Inside the soft cap at the end of every finger and thumb of a prosthetic hand is a stiff core, hinged to the segment behind it. In mm from the hinge (x rearward, z to the nail), it turns 55 degrees on a 2 mm pin in a fork 9.4 wide and, when straight, rests on the fork's shoulder at x -7; a link 1.5 thick on the centre line pushes it to curl and pulls it straight, by a 2 mm pin at x 3.2, z 1.7. The silicone cap covers x -9.5 to -30, 12.4 across inside and 1.4 thick, with an inner bead 2 wide and 0.6 high at x -11.6 and an oval window 8.6 x 9 over the nail at x -22.6. Ten newtons can hit the pad at x -22; it is used indoors, and with five to a hand 100 are needed a year.

The knock bends the core most at the shoulder: 10 N x 15 mm = 150 N mm on a tongue 8.8 mm wide and about 10 mm high, or some 1 MPa. PETG takes that easily when the core is printed lying, so that bending runs along the layers.

The tongue leaves 0.3 mm a side in the fork. A slot 2.1 mm wide splits its rear end for the link, and the link's pin is pressed through both halves. The hinge hole runs free at 2.1 mm.

A collar at x -7 to -9.5 meets the shoulder when the tip is straight, and the cap butts against its other face. A shallow hollow is cut in its top.

The cap needs no glue. Its bead sits in a groove 0.6 mm deep, which keeps it from pulling off, and the nail stands 0.6 mm proud in the window, which keeps it from turning.

CAD program (CadQuery, mm):

```python
"""Fingertip. Tip core of fingers and thumb; a groove keeps the cap on, and the raised nail keeps it from turning."""

import math
import cadquery as cq

PIN = 2
PIN_PRESS, PIN_RUN = PIN - 0.02, PIN + 0.1  # reamed for a press fit in plastic, drilled for a running fit
TIP = 30
LEVER_R = 3.6
LEVER_ANGLE = 62
LINK_THICK = 1.5
TONGUE_HALF, TONGUE_R, SHOULDER = 4.4, 4.6, 7                                   # the tip's clevis
CORE_R, CAP_WALL, CAP_START, CAP_NOSE, NAIL = 6.2, 1.4, 9.5, 19, (-22.6, 4.3, 4.5)
HOLLOW = (1.6, 3.8)                                                             # half axes of the hollow in the top of the tip's collar
CAP_BEAD = (-12.6, -10.6, CORE_R - 0.6, CORE_R + 0.2)                           # ring inside the cap, in a groove of the core


def turned(p, angle):
    """A point (x, z) of a digit after flexing by that angle."""
    c, s = math.cos(math.radians(angle)), math.sin(math.radians(angle))
    return p[0] * c - p[1] * s, p[0] * s + p[1] * c


TIP_PIN = turned((0, LEVER_R), -LEVER_ANGLE)


def tangent(a, b):
    """Ends of the outer tangent from disc a to disc b (x, y, r), going anticlockwise."""
    t = math.atan2(b[1] - a[1], b[0] - a[0]) - math.acos((a[2] - b[2]) / math.dist(a[:2], b[:2]))
    return [(d[0] + d[2] * math.cos(t), d[1] + d[2] * math.sin(t)) for d in (a, b)]


def nose(r, start):
    """The tip: a cylinder with an elliptical end."""
    length = TIP - CAP_NOSE - (CORE_R + CAP_WALL - r)
    arc = [(-CAP_NOSE - length * math.sin(t), r * math.cos(t)) for t in (k * math.pi / 12 for k in range(7))]
    return (
        cq.Workplane("XY")
        .spline(arc, tangents=[(-1, 0), (0, -1)])
        .lineTo(-start, 0)
        .lineTo(-start, r)
        .close()
        .revolve(360, (0, 0, 0), (1, 0, 0))
    )


def cross_hole(p, d):
    return cq.Workplane("XZ").center(*p).circle(d / 2).extrude(TONGUE_HALF, both=True)


nail = nose(CORE_R + 0.6, CAP_START).intersect(
    cq.Workplane("XY").center(NAIL[0], 0).ellipse(NAIL[1], NAIL[2]).extrude(9)
)

x0, x1, r0, r1 = CAP_BEAD
groove = cq.Workplane("YZ", origin=(x0, 0, 0)).circle(r1).circle(r0).extrude(x1 - x0)

collar = (
    cq.Workplane("XY", origin=(-CAP_START, 0, -6.5))
    .box(CAP_START - SHOULDER, 13.4, 13.8, centered=(False, True, False))
    .edges("|X and <Z").fillet(5)
    .edges("|X and >Z").fillet(4.4)
)

lug = (*TIP_PIN, 2.4)
front_low, front_high = tangent((0, 0, TONGUE_R), lug)
top_front, top_back = tangent(lug, (-SHOULDER - 1, 5.4, 0))
tongue = (
    cq.Workplane("XZ")
    .moveTo(-SHOULDER - 1, -TONGUE_R)
    .lineTo(0, -TONGUE_R)
    .tangentArcPoint(front_low, relative=False)
    .lineTo(*front_high)
    .tangentArcPoint(top_front, relative=False)
    .lineTo(*top_back)
    .close()
    .extrude(TONGUE_HALF, both=True)
)

slot = cq.Workplane("XY", origin=(-2.6, 0, -7)).box(9.6, LINK_THICK + 0.6, 15, centered=(False, True, False))
hollow = cq.Workplane("XY", origin=(-SHOULDER, 0, 5.7)).ellipse(*HOLLOW).extrude(8 - 5.7)

result = (
    nail
    .union(nose(CORE_R, CAP_START - 1))
    .cut(groove)
    .union(collar)
    .union(tongue)
    .cut(slot)
    .cut(hollow)
    .cut(cross_hole((0, 0), PIN_RUN))
    .cut(cross_hole(TIP_PIN, PIN_PRESS))
)
```
